- Contact ring round the foot of a 31 kg robot. A push from any side must reach a switch.
- Datum: floor, midway between the drive wheels. The chassis underside is at z 65; the cover above ends at z 62.4, 421 x 409 mm.
- Hangs on four rubber mounts, 10 mm across, at (±78, ±183); their M4 sockets face down at z 50.
- Moves 8 mm any way: 4 free, then 4 into rubber buffers.
- Buffers: 24 mm across, z 50 to 65, at (±28, ±167), (±181, ±88). Switch leaves at both ends reach y ±182.5; four more are on the flanks.
- Casters swivel about (±130, -145), (±118, 150), with wheels reaching 41 mm.
- Energy: 1.9 J at 0.35 m/s.
- A lithium battery stands above; door sills are 8 mm.
- 1,000 a year.

The ring must look plain outside and carry wells, a lip and ribs inside. At this volume that is one moulding, in flame-retardant ABS because of the battery.

It is 439 x 427 mm and runs from z 24 to 61, clear of the sills and of the cover. The wall is 3 mm, with draft.

The stroke sets the outline: the ring must stand proud of the cover by the 8 mm that it moves. A ring of 430 x 418 mm would stand only 4.5 mm proud. Against a wall or a leg, the cover would strike when the buffers had given 0.5 of their 4 mm, with most of the 1.9 J still to stop. This one stands 9 mm proud at its lower edge and 8 at z 57.

A 2.5 mm lip turns down round the inner opening, 4 mm from the buffers and just off the switch leaves. Stopping 1.9 J in 4 mm takes 475 N on average, so a rib behind each buffer props the lip on the outer wall. The ribs are 1.2 mm at the tip.

Each mount stands in a well about 27 mm across: 10 for the rubber, 8 of sway on each side, and 1 spare. The lip is left out at the corners, and the top flange is scalloped there, to let the casters swivel.

CAD program (CadQuery, mm):

```python
"""Bumper rim."""

import math
import cadquery as cq

SIDES = (1, -1)
WIDE_CLEAR = {3: 4, 4: 5}  # in mouldings whose screws stand far apart
WALL = 3
THIN_WALL = 2.5
UP, DOWN = cq.Vector(0, 0, 1), cq.Vector(0, 0, -1)


def mirrored(*points):
    """Each point and its twin on the other side."""
    return [(side * p[0], *p[1:]) for p in points for side in SIDES]


def grid(dx, dy, centre=(0, 0)):
    """The four corners of a hole pattern."""
    return [(centre[0] + i * dx / 2, centre[1] + j * dy / 2) for j in SIDES for i in SIDES]


RIM_Z = 24
RIM_TOP = 62
RIM = (219.5, -213.5, 213.5, 4)  # 9 proud of the cover, so that the rim can move its 8
RIB_TIP = 1.2
CHASSIS_Z = 65
CASTERS = mirrored((130, -145), (118, 150))
RIM_SCREWS, RIM_MOUNT, RIM_TRAVEL, RIM_DROP = grid(156, 366), (10, 15), 8, 1
RIM_OPENING, RIM_LIP_Z = (200, -183, 183, 4), 48
RIM_CORNERS, RIM_CORNER_D, RIM_SCALLOP = grid(244, 352), 132, 80  # the lip round the opening is left out at the corners
END_BUFFERS = grid(56, 334)
FLANK_BUFFERS = grid(362, 176)


def rods(spots, z, way, d, length, draft=0.0):
    """Pins, bosses or bores from height z along way; with draft they widen as they go."""
    if draft:
        d_end = d + 2 * length * math.tan(math.radians(draft))
        rod = cq.Solid.makeCone(d / 2, d_end / 2, length, cq.Vector(0, 0, 0), way)
    else:
        rod = cq.Solid.makeCylinder(d / 2, length, cq.Vector(0, 0, 0), way)
    return cq.Workplane("XY", origin=(0, 0, z)).pushPoints(spots).eachpoint(lambda loc: rod.moved(loc))


def pill(at, z, size, length, grow):
    """A prism with round ends, upward from z; grow widens it as it goes."""
    long, short = max(size), min(size)
    angle = 90 if size[1] > size[0] else 0
    return (
        cq.Workplane("XY", origin=(*at, z))
        .slot2D(long, short, angle)
        .workplane(offset=length)
        .slot2D(long + 2 * grow, short + 2 * grow, angle)
        .loft(ruled=True)
    )


def oval(angle, n):
    """A point on the unit outline of fullness n."""
    c, s = math.cos(angle), math.sin(angle)
    r = (abs(c) ** n + abs(s) ** n) ** (-1 / n)
    return r * c, r * s


def outline(row, inset=0.0):
    """The closed outline of a row."""
    z, a, y0, y1, n = row
    points = [
        cq.Vector((a - inset) * u, (y0 + y1) / 2 + ((y1 - y0) / 2 - inset) * v, z)
        for u, v in (oval(math.pi * (0.56 + k / 16), n) for k in range(32))
    ]
    return cq.Wire.assembleEdges([cq.Edge.makeSpline(points, periodic=True, parameters=list(range(33)))])


def stepped(size, *steps):
    """A solid with straight flanks through (height, inset) of one outline."""
    return cq.Workplane(obj=cq.Solid.makeLoft([outline((z, *size), inset) for z, inset in steps], True))


RIM_FACE, RIM_SEAT, RIM_CUP_D = RIM_TOP - RIM_DROP, CHASSIS_Z - RIM_MOUNT[1], RIM_MOUNT[0] + 2 * RIM_TRAVEL + 1


def rim_cups(grow=0.0):
    """The wells in which the rubber mounts stand and sway"""
    return rods(RIM_SCREWS, RIM_SEAT - grow, UP, RIM_CUP_D + 2 * grow, RIM_FACE - RIM_SEAT + grow, 2)


def rim_lip():
    """It turns down from the flange and bears on the switches and buffers; behind each buffer a rib props it on the wall"""
    lip = stepped(RIM_OPENING, (RIM_LIP_Z, -THIN_WALL), (RIM_FACE, -THIN_WALL - 0.2)).cut(
        rods(RIM_CORNERS, RIM_FACE + 1, DOWN, RIM_CORNER_D, 20, 1), clean=False
    )
    for spots, size in ((END_BUFFERS, (RIB_TIP, 90)), (FLANK_BUFFERS, (90, RIB_TIP))):
        for at in spots:
            lip = lip.add(pill(at, RIM_LIP_Z + 1, size, 10, 0.2))
    return lip


hollow = stepped(RIM, (RIM_Z - 1, WALL), (RIM_FACE - 5, WALL + 1), (RIM_FACE - WALL, WALL + 3)).cut(
    rim_lip(), clean=False
)

rim = (
    stepped(RIM, (RIM_Z, 0), (RIM_FACE - 4, 1), (RIM_FACE - 1, 2), (RIM_FACE, 4))
    .cut(hollow, clean=False)
    .cut(stepped(RIM_OPENING, (RIM_LIP_Z - 1, -0.2), (RIM_FACE + 1, 0)), clean=False)
    .cut(rods(CASTERS, RIM_FACE + 1, DOWN, RIM_SCALLOP, 20, 1), clean=False)
    .union(rim_cups(THIN_WALL), clean=False)
    .cut(rim_cups(), clean=False)
    .cut(rods(RIM_SCREWS, RIM_SEAT, DOWN, WIDE_CLEAR[4], WALL), clean=False)
)

result = rim
```
